- One of four legs of a spraying drone, splayed 15 degrees from upright, between a skid and the body.
- Datum: the skid's axis, measured up the leg.
- Below: the skid is a 25 mm tube; a clamp with a 25 mm bed holds the leg up to 42 mm.
- Above: a socket, bored 25.2 mm, runs from 524.3 mm to its floor at 557.3 mm. An M4 bolt crosses it fore and aft at 534.3 mm.
- A band for 25 mm tube grips the leg from 360 to 372 mm and hangs a quarter of the tank on it: 130 N at most.
- On one leg of the four, a slit ring for 25 mm tube also grips it, from 490 to 524 mm.
- Landing: 202 N upward at the skid.
- Crop chemicals, mud, rinsing.
- 1,200 a year.

Clamp, band and socket all ask for a plain 25 mm tube. The open choices are wall, material and length.

Landing bends the leg most at the socket's mouth. Across the leg the force is 202 x sin 15° = 52 N, which over 524 mm makes 27 N m. A 1 mm wall has a section modulus of 435 mm³, so bending and compression together give 66 MPa. 6061-T6 yields at about 240 MPa, which leaves something for impact.

The tube is sawn square to 544.8 mm, so that it reaches from the top of the skid to the socket's floor and pushes on both directly. One 4.2 mm cross hole, 521.8 mm from the lower end, takes the bolt. It runs fore and aft, where sideways bending hardly strains the wall. A jig sets its place.

CAD program (build123d, mm):

```python
"""Leg. z runs up it from its lower end, which lies 12.5 mm up the leg from the skid's axis; y runs fore and aft."""

import math
from collections import namedtuple
from functools import cache
from build123d import *

ARM_Z = 595  # arm plane over the floor
LOWER_T = 2
PLATE_GAP = 50
PLATE_FOOT = -PLATE_GAP / 2 - LOWER_T
LEG_D = 25
LEG_WALL = 1
LEG_SPLAY = 15
FOAM_D = 42
SKID_Z = FOAM_D / 2
LEG_TOP = (ARM_Z + PLATE_FOOT - SKID_Z) / math.cos(math.radians(LEG_SPLAY))  # at the plate's underside
LEG_SOCKET_FLOOR = 9
LEG_BOLT = 32


def tan(degrees):
    return math.tan(math.radians(degrees))


def rod(d, start, along, length):
    return Solid.make_cylinder(d / 2, length, Plane(origin=start, z_dir=along))


Drilling = namedtuple("Drilling", "at along d depth tap tap_depth through")


def plain(at, along, d, depth, through=True):
    return Drilling(at, along, d, depth, 0, 0, through)


def drill(holes):
    """Cuts the holes from the part that is being built; a blind one ends in the drill's point."""
    for h in holes:
        cutters = [rod(h.d, h.at, h.along, h.depth)]
        if h.tap:
            cutters.append(rod(h.tap, h.at, h.along, h.tap_depth))
        if not h.through:
            cutters.append(Solid.make_cone(h.d / 2, 0, h.d / 2 / tan(59), Plane(origin=Vector(h.at) + Vector(h.along) * h.depth, z_dir=h.along)))
        for cutter in cutters:
            add(cutter, mode=Mode.SUBTRACT)


def tube(d, wall, length, holes=(), plane=Plane.XY):
    with BuildPart() as pipe:
        with BuildSketch(plane):
            Circle(d / 2)
            Circle(d / 2 - wall, mode=Mode.SUBTRACT)
        extrude(amount=length)
        drill(holes)
    return pipe.part


LEG_L = LEG_TOP - LEG_SOCKET_FLOOR - LEG_D / 2
LEG_HOLES = [plain((0, -LEG_D / 2, LEG_TOP - LEG_BOLT - LEG_D / 2), (0, 1, 0), 4.2, LEG_D)]


@cache
def make_leg():
    return tube(LEG_D, LEG_WALL, LEG_L, LEG_HOLES)


result = make_leg()
```
